- Purpose: gives 17 N of thrust in a lifting duct of an underwater robot, standing still in the water.
- Datum: the motor bell's top face, z up along the axis.
- Bell: 28 mm across, with four M3 threads on a 15 mm circle. A boss of 6 mm diameter rises 2 mm in its centre.
- The duct's bore is 81.8 mm at the height of the datum and widens downward.
- Seen from above it turns counter-clockwise to push the robot up. It also runs in reverse.
- 3,000 rpm, with 0.16 N m from the motor.
- Fresh and sea water with some sand.
- 20 a year.

The blade diameter follows from the duct: 79 mm leaves at least 1.4 mm at the tips. With a 32 mm hub the open ring is 4,100 mm². For 17 N at rest the water must pass at √(17 / (1,000 x 0.0041)) = 2.0 m/s. A pitch of 55 mm at 50 turns a second advances 2.75 m/s, which leaves room for slip.

There are three right-hand blades. Their section is the same at both edges, because the rotor also reverses. At 1.8 mm thick, a blade root bears about 5.7 N x 14 mm / 9.7 mm³ = 8 MPa.

PA12 powder printing makes the twisted blades without supports, with the axis upright.

The hub is a cup that reaches 10 mm down over the bell with 0.3 mm of clearance. Its 4 mm floor has four 3.4 mm screw holes and a 6.3 mm hole, which centres it on the boss.

The part in build123d (millimetres):

```python
"""Right propeller. A cup over the motor's bell; the origin is on the bell's top."""

import math
from build123d import *

CLEAR_M3 = 3.4
LEAD_IN = 0.4
DUCT_H = 43
MOTOR_D = 28
BELL_PCD = 15
PROP_D, PROP_PITCH, PROP_BLADES = 79, 55, 3
PROP_HUB_D, PROP_HUB_T, PROP_SKIRT = 32, 4, 10
FRONT = Plane.XZ


def polar(r, angle):
    return r * math.cos(math.radians(angle)), r * math.sin(math.radians(angle))


def circle_of(r, count, first=0):
    return [polar(r, first + 360 * k / count) for k in range(count)]


def holes(plane, points, d, depth):
    """Cuts round holes into the part being built, from the plane inward."""
    with BuildSketch(plane) as sketch:
        with Locations(*points):
            Circle(d / 2)
    extrude(sketch.sketch, amount=depth, dir=-plane.z_dir, mode=Mode.SUBTRACT)


def turned(profile, mode=Mode.ADD):
    """Adds a profile of (radius, z), revolved about z, to the part being built."""
    with BuildSketch(FRONT) as sketch:
        Polygon(*profile, align=None)
    revolve(sketch.sketch, Axis.Z, mode=mode)


BELL_SPOTS = circle_of(BELL_PCD / 2, 4, 45)


def blade(stations, pitch, thickness):
    """A blade along x that screws about z, from stations of (radius, chord)."""
    with BuildPart() as part:
        for r, chord in stations:
            with BuildSketch(Plane.YZ.offset(r)):
                SlotOverall(chord, thickness, rotation=math.degrees(math.atan(pitch / (2 * math.pi * r))))
        loft()
    return part.part


vane = blade([(14.6, 17), (23, 23), (32, 25), (PROP_D / 2 + 1, 17)], PROP_PITCH, 1.8)
hub, bore = PROP_HUB_D / 2, MOTOR_D / 2 + 0.3
with BuildPart() as propeller:
    with Locations((0, 0, (PROP_HUB_T - PROP_SKIRT) / 2)):
        with PolarLocations(0, PROP_BLADES):
            add(vane)
    Cylinder(PROP_D / 2, DUCT_H, mode=Mode.INTERSECT)
    turned([(0, -PROP_SKIRT), (hub, -PROP_SKIRT), (hub, PROP_HUB_T - 1), (hub - 1, PROP_HUB_T), (0, PROP_HUB_T)])
    turned([(0, -PROP_SKIRT), (bore + LEAD_IN, -PROP_SKIRT), (bore, LEAD_IN - PROP_SKIRT), (bore, 0), (3.15, 0), (3.15, PROP_HUB_T), (0, PROP_HUB_T)], Mode.SUBTRACT)
    holes(Plane.XY.offset(PROP_HUB_T), BELL_SPOTS, CLEAR_M3, PROP_HUB_T)

result = propeller.part
```
